Ten magnets ride on the 40 mm long core of a servo motor's rotor, and this is the sheet that repeats along that core, 1.58 million times a year. About the shaft axis, each magnet is 7.4 mm wide and 2.72 mm thick with a flat underside, lengthwise edges rounded to 0.3 mm and a crown at 15.72 mm radius, and the shaft is 16 mm in diameter with a lengthwise groove 4 mm wide whose floor lies 6.9 mm from the axis. One magnet is centred over that groove. The core passes peak torque of 3.81 N m to the shaft at up to 3000 rpm, is bonded on, and has to arrive at assembly as one solid stack.

The magnets fix the outside: a crown at 15.72 mm less 2.72 mm of thickness puts ten flats at 13 mm from the axis. Between them, ridges about 0.7 mm high keep each magnet from sliding round. The slots are 7.5 mm wide, 0.1 mm more than a magnet.

Turning a solid core would leave ten flats and an internal tongue still to cut. A progressive die makes both in every stroke, from 0.5 mm M400-50A. Five half-sheared pegs on a 10.6 mm radius lock each sheet to the next, midway between bore and flats.

The bore is 16.04 mm, which leaves room for adhesive. A tongue 3.96 mm wide reaches in to 7.05 mm, just clear of the groove's floor. Peak torque puts 3.81 / 0.0075 = 508 N on its side. Over 40 mm of core and 0.17 mm of flat between its tip radius and its root that is about 75 MPa, which the steel carries without the bond. Each root is cut back by a round relief of 0.3 mm radius. A plain 0.25 mm root radius would run 0.13 mm into the groove's sharp edge, and even a light break on that edge would still foul, so the core wouldn't slide on. The die cuts the reliefs with the bore, and the groove needs only deburring.

The part in build123d (millimetres):

```python
"""Rotor lamination."""

import math
from build123d import *

STANDING = (Align.CENTER, Align.CENTER, Align.MIN)
SHEET = 0.5
INTERLOCK, INTERLOCK_HEIGHT = 1.2, 0.25  # half-sheared pegs; the die presses each sheet into the one before
POLES, CORE_FLAT, CORE_RADIUS = 10, 13, 14.2
MAGNET_WIDTH = 7.4
GLUE = 0.02
SPLINE_WIDTH = 4
SPLINE_FLOOR = 6.9
ROOT_RELIEF = 0.3  # radius; clears the sharp edges of the shaft's groove
CORE_LOCKS, CORE_LOCK_RADIUS = 5, 10.6
CORE_SEAT = 16


def polar(radius, degrees):
    return radius * math.cos(math.radians(degrees)), radius * math.sin(math.radians(degrees))


ROTOR_LOCKS = [polar(CORE_LOCK_RADIUS, 270 + 360 * k / CORE_LOCKS) for k in range(CORE_LOCKS)]


def core_outline():
    with BuildSketch() as flat:
        Circle(CORE_RADIUS)
        with PolarLocations(CORE_FLAT, POLES, 90):
            Rectangle(4, MAGNET_WIDTH + 0.1, align=(Align.MIN, Align.CENTER), mode=Mode.SUBTRACT)
        fillet(flat.vertices(), 0.25)
        with BuildSketch(mode=Mode.SUBTRACT) as bore:
            Circle(CORE_SEAT / 2 + GLUE)
            with Locations((0, SPLINE_FLOOR + 0.15)):
                Rectangle(SPLINE_WIDTH - 2 * GLUE, 2, align=(Align.CENTER, Align.MIN), mode=Mode.SUBTRACT)
            fillet(bore.vertices().filter_by(lambda v: 1 < v.Y < SPLINE_FLOOR + 0.5), 0.25)  # the tongue's tip
            root = SPLINE_WIDTH / 2 - GLUE
            with Locations(*[(side * root, math.sqrt((CORE_SEAT / 2 + GLUE) ** 2 - root**2)) for side in (-1, 1)]):
                Circle(ROOT_RELIEF)
    return flat.sketch.face()


flat = core_outline()
locks = ROTOR_LOCKS
last = False

with BuildPart() as sheet:
    extrude(flat, SHEET)
    with Locations(*locks):
        Cylinder(INTERLOCK / 2, SHEET if last else INTERLOCK_HEIGHT, align=STANDING, mode=Mode.SUBTRACT)
        if not last:
            with Locations((0, 0, SHEET)):
                Cylinder(INTERLOCK / 2, INTERLOCK_HEIGHT, align=STANDING)

result = sheet.part
```
